An M10 bolt clamps a hopper's foot onto a hollow rail, and the rail must not be crushed. Design the part that prevents this. There are four bolts per machine, so 1,200 parts a year.

The rail is 304 tube, 50 mm high with 3 mm walls. The bolt runs vertically through it. On top lies the hopper's foot, with an 11 mm hole. Underneath, a nut 16 mm across flats bears directly, without a washer. The rail's own holes can be opened to suit you, up to 20 mm.

Clamping force is 15 kN. The joint is hosed daily, and no water may enter the rail.

A tube standing between the foot and the nut carries the clamping force past the rail's thin walls. It is 50 mm long, flush with the rail above and below, so the foot lies flat and the nut bears on its end.

The bore is 11 mm, like the hole in the foot. With 16 mm outside, the section is π/4 × (16² − 11²) = 106 mm², and 15 kN gives 141 MPa, below the roughly 210 MPa yield of 304. A 1.5 mm wall on the same bore would have 59 mm² and reach 254 MPa.

The sleeve is sawn from 16 × 2.5 mm stock tube in 304. Welding it round both ends to the rail keeps water out of the hollow. Both beads are then ground flush with the rail, or the foot would rock and the nut would sit on the weld.

The part in CadQuery (millimetres):

```python
"""Rail sleeve."""

import cadquery as cq

TUBE = 50
SLEEVE_D = 16
SLEEVE_WALL = 2.5

bore = SLEEVE_D - 2 * SLEEVE_WALL

result = cq.Workplane("XY").circle(SLEEVE_D / 2).circle(bore / 2).extrude(TUBE)
```
